Light extension springs return moving parts of a circuit breaker's mechanism, and four of their ends need a peg, which makes 6,000 a year. The springs are 7 mm outside, of 0.8 mm wire, with round end loops of 5.4 mm bore, and pull with up to 15 N across the peg for 10,000 operations. Each peg sits in a 4 mm reamed hole: in two moving plates of 3 mm sheet and one 8 mm pawl the spring's middle plane lies 12 mm from the far face, beyond which nothing may stand out; in a 4 mm frame wall it lies 4.5 mm off the near face, and the peg may stand out behind.

One peg has to fit plates of 3, 4 and 8 mm, so I give it a single diameter and let each plate take as much of it as it is thick. It is turned from drawn steel wire and ground centreless to 4.02 mm. Zinc plating, 5 µm thick, protects it and brings it to 4.03 mm, a press fit in the reamed holes.

The spring's groove lies 12 mm from the pressed end. In the 8 mm pawl that leaves 4 mm to the spring's middle, and the 7 mm coil clears the pawl by 0.5 mm. A reach of 11 mm would let it rub.

The loop slips over the 4 mm end and drops into a groove 3 mm in diameter and 2.4 mm wide, whose far lip keeps it from walking off.

Bending is greatest in the 3 mm sheets, where 9 mm stand free: 15 N x 9 mm / 6.3 mm³ = 21 MPa. Free-cutting steel carries that easily.

The model, in FreeCAD:

```python
"""Short post. The spring's middle plane is z = 0; the pressed end lies at z = -12."""

import FreeCAD as App
import Part
from FreeCAD import Vector

PRESS = 0.03
POST_D = 4
POST_NECK = 3
SHORT_POST_REACH = 12


def half_section(*corners):
    """The half section (r, z) of a round piece."""
    points = [Vector(r, 0, z) for r, z in corners]
    return Part.Face(Part.makePolygon(points + points[:1]))


def stepped(start, *steps, edge=0.5):
    """The half section of a shaft from z = start through steps (diameter, to z), with its ends broken."""
    corners, z = [], start
    for d, to in steps:
        corners += [(d / 2, z), (d / 2, to)]
        z = to
    if edge:
        (r0, _), (r1, _) = corners[0], corners[-1]
        corners = [(r0 - edge, start), (r0, start + edge), *corners[1:-1], (r1, z - edge), (r1 - edge, z)]
    return half_section((0, start), *corners, (0, z))


reach = SHORT_POST_REACH
d = POST_D

profile = stepped(-reach, (d + PRESS, -1.2), (POST_NECK, 1.2), (d + PRESS, 3), edge=0.3)
post = profile.revolve(Vector(0, 0, 0), Vector(0, 0, 1), 360)

result = post
Part.show(result)
```
